Right forelimb of a toy that is both car and dinosaur; it carries a front wheel. Datum in mm: shoulder axis, x rearward, z up; y outward from the car's middle.

- Body side at y 14.5. Its post is 8 across to y 19.5, tapers to 5.6 at y 23.5 and ends at y 27, under a screw flange of 7.
- Two body lugs, x ±2.5 to ±4.2, z −7 to −14, up to y 16.6, limit the swing to 90°.
- A spring leaf with an eye of 10.6 lies round the post. Its nose, at radius 7.8, reaches y 17.65 unbent. Hold every 30°.
- Wheel pin 2.5 × 16, its inner 7 mm knurled to 2.7, at x −5.3, z −11, head seat at y 42.9. The wheel's bearing starts at y 34.6, its tyre at y 28.6.
- Hind leg from x 17.7.
- 67 N up at the tyre's inner edge; 70 N pull.
- It should show claws. 100,000 a year.

The limb is an open ABS box with walls of about 1.6 mm, moulded without slides and sprayed silver, with its bearing faces masked.

Its sleeve follows the stepped post with 0.22 mm of play. The step matters: the 7 mm flange overlaps the 5.8 mm mouth, but would drop through an 8 mm one. Bearing at both ends of 10 mm limits the tilt to about 1.3°. At the farthest corner, 25 mm away, that is 0.55 mm, so the rim stands 0.7 mm off the body.

Four notches, 0.3 mm deep, give the clicks at 0, 30, 60 and 90°. Two ribs meet the lugs at the ends of the swing.

The wheel's boss tapers from 8 to 6 mm and holds the pin over 7.4 mm. At its mouth, 67 N × 5.7 mm would give 19 MPa even without the pin's help. A rib and a web tie it to the sleeve. Two tapered claws and a webbed spur complete the limb.

The model, in CadQuery:

```python
"""Arm right.

The origin lies on the floor under the front wing's tip, midway across the car: the shoulder axis is at x 44.3, z 28.
The left arm is drawn, at -y, and mirrored at the end.
"""

import math
import cadquery as cq

WALL = 1.6
DRAFT = 1
RIB_DRAFT = 0.6
GAP = 0.3  # between shells that move
LEAD_IN = 0.4  # chamfer of posts, and of bores that a pin or post enters
FAR = 200  # reach of a cut that runs right through
FRONT_AXLE = (39, 17)
HIP_RANGE = 90
SHOULDER, SHOULDER_RANGE = (44.3, 28), 90
PIN_D = 2.5
WHEEL_PIN_L = 16
KNURL_GRIP = 0.04
BODY_HALF = 14.5
LIMB_IN = BODY_HALF + GAP
TRACK = 16.9
PIVOT_PLAY, END_PLAY = 0.22, 0.05  # the click leaf takes up the end play
POST_D = 8
POST_TIP_D = 5.6
POST_CONE = (19.5, 23.5)
POST_END = 27
SLEEVE_D, SLEEVE_TIP_D, ARM_IN = 11.2, 8.6, BODY_HALF + 0.7  # the arm's rim stays clear of the body when the arm tilts in its play
CLICK_STEP = 30
CLICK_DEPTH = 0.3
CLICK_FLANK = 1.2
NOSE_TOP_W, NOSE_L = 0.6, 1.6
SHOULDER_CLICK_R, SHOULDER_LEAF = 7.8, (4.2, 0.8, 13.2, 14.1, 10.6)  # the leaf: width, thickness, from and to of its foot, eye
SHOULDER_LUG, ARM_STOP = (2.5, 4.2, 7, 14), (10.5, 13.5, 4)  # lugs: from and to beside the axis, and under it; stops: from, to, thickness
ARM = [(25.8, 11.5, 2), (51, 11.5, 2), (51, 38.6, 4.5), (26.3, 33.6, 5)]
ARM_MID, ARM_OUT, ARM_EDGE_R = 19.5, 25.5, 1.5
CLAWS, CLAW_D, CLAW_L, CLAW_TAPER = [(32.3, 40), (42, 42.3)], 4.4, 6.5, 3  # x, top
SPUR_Z, SPUR_END, SPUR_D = 30.5, 60, 2
SPUR_WEB, SPUR_WEB_T = (4.2, 1.5), 2  # inboard of the spur: width at root and tip
HUB_FACE = 47.6
BEARING_FROM = 5
BEARING_TO = 13
WHEEL_PLAY = 0.3
AXLE_BOSS_D, AXLE_ROOT_D = 6, 8
AXLE_BOSS_END, WHEEL_PIN_SEAT = HUB_FACE - BEARING_TO - WHEEL_PLAY, HUB_FACE - BEARING_FROM + WHEEL_PLAY
AXLE_FLOOR = WHEEL_PIN_SEAT - WHEEL_PIN_L  # a pin that is pressed home on this floor leaves the wheel its end play


def tan(degrees):
    return math.tan(math.radians(degrees))


def polar(centre, radius, degrees):
    return centre[0] + radius * math.cos(math.radians(degrees)), centre[1] + radius * math.sin(math.radians(degrees))


def side(out):
    """Sketch plane (x, z) at this distance to the left of the middle."""
    return cq.Plane.named("XZ", origin=(0, -out, 0))


def level(z):
    return cq.Plane.named("XY", origin=(0, 0, z))


def arm_outline(out, inset=0):
    """The arm's outline with its round corners, or inset from it, at this distance out."""
    arcs = []
    for last, (x, z, radius), following in zip([ARM[-1], *ARM], ARM, [*ARM[1:], ARM[0]]):
        heading = math.degrees(math.atan2(z - last[1], x - last[0]))
        turn = (math.degrees(math.atan2(following[1] - z, following[0] - x)) - heading) % 360
        centre = polar((x, z), radius / math.cos(math.radians(turn / 2)), heading + turn / 2 + 90)
        arcs.append([polar(centre, radius - inset, heading + share * turn - 90) for share in (0, 0.5, 1)])
    face = cq.Workplane(side(out)).moveTo(*arcs[-1][2])
    for start, middle, end in arcs:
        face = face.lineTo(*start).threePointArc(middle, end)
    return face.close()


def pillar(plane, at, d, length, taper=RIB_DRAFT):
    """A round boss or core pin that is d across on the plane and narrows along its length."""
    way = math.copysign(1, length)
    root = cq.Plane(plane.toWorldCoords(at), plane.xDir, plane.zDir * way).rotated((0, 0, 33 * way))
    if taper:
        pin = cq.Solid.makeCone(d / 2, d / 2 - abs(length) * tan(taper), abs(length))
    else:
        pin = cq.Solid.makeCylinder(d / 2, abs(length))
    return cq.Workplane(obj=pin.moved(root.location))


def post(out, at, d, length):
    """A round boss or core pin along y that is d across at its end, this distance out, and widens toward its root."""
    return pillar(side(out + length), at, d + 2 * abs(length) * tan(RIB_DRAFT), -length)


def cone(at, d, end_d, start, end):
    """A cone along y, from d across at the start."""
    return pillar(side(start), at, d, end - start, taper=math.degrees(math.atan((d - end_d) / 2 / abs(end - start))))


def bore(at, d, start, end):
    """A plain cylinder along y."""
    return pillar(side(start), at, d, end - start, taper=0)


def lead_in(at, d, out, way):
    """The chamfer of a bore along y whose mouth lies at this distance out, and which runs that way."""
    return pillar(side(out), at, d + 2 * LEAD_IN, way * (LEAD_IN + 0.1), taper=45)


def click_section(top, width):
    """Section of a detent's nose or of a notch for it: flanks at 45 degrees under a flat at this height."""
    return [(-width / 2, top), (width / 2, top), (width / 2 + CLICK_FLANK, top - CLICK_FLANK), (-width / 2 - CLICK_FLANK, top - CLICK_FLANK)]


def shoulder_journal(play=0):
    """Two bearing lands, far apart, and the cone between them."""
    start, end = (out + play for out in POST_CONE)
    return (
        post(start, SHOULDER, POST_D + play, BODY_HALF - start)
        .union(cone(SHOULDER, POST_D + play, POST_TIP_D + play, start, end))
        .union(pillar(side(end), SHOULDER, POST_TIP_D + play, POST_END - end))
    )


def track_outline(out, width):
    """The click track's curved slot, this wide, at this distance out."""
    first, last = 270 - SHOULDER_RANGE - CLICK_STEP / 2, 270 + CLICK_STEP / 2
    middle = (first + last) / 2
    inner, outer = SHOULDER_CLICK_R - width / 2, SHOULDER_CLICK_R + width / 2
    return (
        cq.Workplane(side(out))
        .moveTo(*polar(SHOULDER, outer, first))
        .threePointArc(polar(SHOULDER, outer, middle), polar(SHOULDER, outer, last))
        .threePointArc(polar(polar(SHOULDER, SHOULDER_CLICK_R, last), width / 2, last + 90), polar(SHOULDER, inner, last))
        .threePointArc(polar(SHOULDER, inner, middle), polar(SHOULDER, inner, first))
        .threePointArc(polar(polar(SHOULDER, SHOULDER_CLICK_R, first), width / 2, first - 90), polar(SHOULDER, outer, first))
        .close()
        .val()
    )


def click_notches(at, radius):
    """The notches of a limb's track, one for each click."""
    cuts = cq.Workplane()
    for click in range(0, HIP_RANGE + 1, CLICK_STEP):
        way = polar((0, 0), 1, 270 - click)
        x, z = polar(at, radius, 270 - click)
        plane = cq.Plane((x, 0, z), (-way[1], 0, way[0]), (way[0], 0, way[1]))
        notch = cq.Workplane(plane).polyline(click_section(TRACK + CLICK_DEPTH, NOSE_TOP_W)).close().extrude(NOSE_L / 2 + 0.4, both=True)
        cuts = cuts.add(notch)
    return cuts.combine()


def limb_stops(at, lug, sizes):
    """Centre, width and height of the two ribs that meet the body's lug at the ends of a limb's swing."""
    start, end, thickness = sizes
    along, beside = (start + end) / 2, lug[1] + thickness / 2
    rear = (at[0] + beside, at[1] - along), thickness, end - start
    top = (at[0] - along, at[1] + beside), end - start, thickness
    return rear, top


def arm_room(wall):
    return arm_outline(LIMB_IN, wall - 0.1).extrude(ARM_OUT - wall - LIMB_IN, taper=RIB_DRAFT)


def make_arm_left():
    lever = math.degrees(math.atan2(SHOULDER[1] - FRONT_AXLE[1], SHOULDER[0] - FRONT_AXLE[0]))
    arm = arm_outline(ARM_MID).extrude(ARM_OUT - ARM_MID, taper=DRAFT).faces("<Y").edges().fillet(ARM_EDGE_R)
    arm = arm.union(arm_outline(ARM_MID).extrude(ARM_IN - ARM_MID, taper=RIB_DRAFT))

    # two claws, and the elbow spur with its web
    for x, top in CLAWS:
        claw = pillar(level(top - CLAW_L), (x, -ARM_MID), CLAW_D, CLAW_L, taper=CLAW_TAPER)
        arm = arm.union(claw.faces(">Z").edges().fillet(0.6))
    root, tip = ARM[1][0] - 1, SPUR_END - 0.5
    spur = pillar(cq.Plane.named("YZ", origin=(root, 0, 0)), (-ARM_MID, SPUR_Z), SPUR_D + 0.2, SPUR_END - root)
    arm = arm.union(spur.faces(">X").edges().fillet(0.5))
    web = [(root, -ARM_MID), (tip, -ARM_MID), (tip, SPUR_WEB[1] - ARM_MID), (ARM[1][0], SPUR_WEB[0] - ARM_MID), (root, SPUR_WEB[0] - ARM_MID)]
    web = cq.Workplane("XY").polyline(web).close().extrude(FAR).edges("|Z").edges(">X").edges(">Y").fillet(0.8)
    blade = (
        cq.Workplane(side(ARM_MID))
        .center((root + SPUR_END) / 2, SPUR_Z)
        .rect(SPUR_END - root, SPUR_WEB_T)
        .extrude(-SPUR_WEB[0], taper=RIB_DRAFT)
    )
    arm = arm.union(blade.intersect(web)).cut(arm_room(WALL))

    # sleeve, a rib in line with the wheel's pin, click track and stops
    inside = pillar(side(ARM_OUT), SHOULDER, SLEEVE_D, TRACK - ARM_OUT, taper=DRAFT)
    inside = inside.union(
        cq.Workplane(side(ARM_OUT))
        .center(SHOULDER[0] + 4, SHOULDER[1])
        .rect(8, SLEEVE_D - 1.4)
        .extrude(TRACK - ARM_OUT, taper=DRAFT)
    )
    track = [track_outline(ARM_OUT, WALL), track_outline(TRACK, WALL - 2 * (ARM_OUT - TRACK) * tan(DRAFT))]
    inside = inside.union(cq.Workplane(obj=cq.Solid.makeLoft(track, True)))
    inside = inside.union(
        cq.Workplane(side(ARM_OUT))
        .center(*SHOULDER)
        .transformed(rotate=(0, 0, lever))
        .rect(50, WALL)
        .extrude(TRACK + 2 * CLICK_DEPTH - ARM_OUT, taper=RIB_DRAFT)
    )
    spread = 2 * (ARM_OUT - ARM_IN - 1) * tan(RIB_DRAFT)
    for centre, width, height in limb_stops(SHOULDER, SHOULDER_LUG, ARM_STOP):
        inside = inside.union(
            cq.Workplane(side(ARM_OUT))
            .center(*centre)
            .rect(width + spread, height + spread)
            .extrude(ARM_IN - ARM_OUT, taper=RIB_DRAFT)
        )
    arm = arm.union(inside.intersect(arm_room(WALL / 2)))

    # outside, behind the tyre: the sleeve's end, the wheel's boss and a web between them
    sleeve_end = POST_END - END_PLAY
    web = [polar(at, WALL, lever + way * 90) for at, way in ((FRONT_AXLE, 1), (FRONT_AXLE, -1), (SHOULDER, -1), (SHOULDER, 1))]
    arm = (
        arm.union(post(sleeve_end, SHOULDER, SLEEVE_TIP_D, ARM_OUT - sleeve_end - 0.5))
        .union(cone(FRONT_AXLE, AXLE_ROOT_D, AXLE_BOSS_D, ARM_OUT - 0.5, AXLE_BOSS_END))
        .union(cq.Workplane(side(ARM_OUT - 0.5)).polyline(web).close().extrude(sleeve_end - ARM_OUT + 0.5))
    )
    arm = (
        arm.cut(shoulder_journal(PIVOT_PLAY))
        .cut(lead_in(SHOULDER, POST_D + PIVOT_PLAY - 0.3, TRACK, 1))
        .cut(bore(SHOULDER, SHOULDER_LEAF[4] + 2 * GAP, BODY_HALF, TRACK))
        .cut(click_notches(SHOULDER, SHOULDER_CLICK_R))
    )
    # the blind hole that holds the knurl of a wheel pin
    return arm.cut(bore(FRONT_AXLE, PIN_D - KNURL_GRIP, AXLE_FLOOR, AXLE_BOSS_END)).cut(
        lead_in(FRONT_AXLE, PIN_D - KNURL_GRIP, AXLE_BOSS_END, -1)
    )


result = make_arm_left().mirror("XZ")
```
